Please design the tension member that joins the two steel ends of a 20 kV line insulator and keeps them electrically apart.

Take the middle of the insulator as datum, on its axis. Each steel end has a blind bore of 15.5 mm diameter. Its mouth is 100 mm from the datum and it ends in a 140° drill cone whose tip is 174.4 mm out. Your part must slip in by hand and bottom on both cones, because that sets the insulator's length. A press then closes each bore from 105 to 165 mm out. It ends at 15.1 mm diameter, easing to 15.15 mm at the end nearest the mouth.

It must carry 70 kN in tension before breaking and 35 kN without harm. It serves a line with a highest system voltage of 24 kV and sees 125 kV impulses between the mouths. Rubber is later cured onto it at 170 °C. We build 50,000 insulators a year.

The part must insulate and still carry 70 kN through a 15.5 mm bore, which rules out metal. Pultruded glass fibre in epoxy has all its fibres along the pull.

At 15.3 mm diameter the rod has 0.2 mm of play for assembly, and the closed bore then bites 0.2 mm on the diameter. The section is 184 mm², so 70 kN gives 381 MPa against about 800 MPa along the fibres.

There are no grooves, threads or holes, since each would cut fibres. The stock is bought centreless ground, because the bite depends on the diameter, and is then sawn to length.

A 1 mm chamfer at each end leads the rod into the bore and seats on the drill cone at 6.65 mm radius. That point is 2.4 mm short of the cone's tip, so the length is 2 × (174.4 − 2.4) = 344 mm.

The model, in build123d:

```python
"""Core rod. Glass-fibre rod along X."""

from build123d import *

BORE_D = 15.5  # the fittings' bores, a stock drill
ROD_PLAY = 0.2  # the ground rod slips in until it is crimped
ROD_D = BORE_D - ROD_PLAY
ROD_L = 344
ROD_CHAMFER = 1

with BuildPart() as rod:
    with BuildSketch(Plane.YZ):
        Circle(ROD_D / 2)
    extrude(amount=ROD_L / 2, both=True)
    chamfer(rod.edges().filter_by(GeomType.CIRCLE), ROD_CHAMFER)

result = rod.part
```
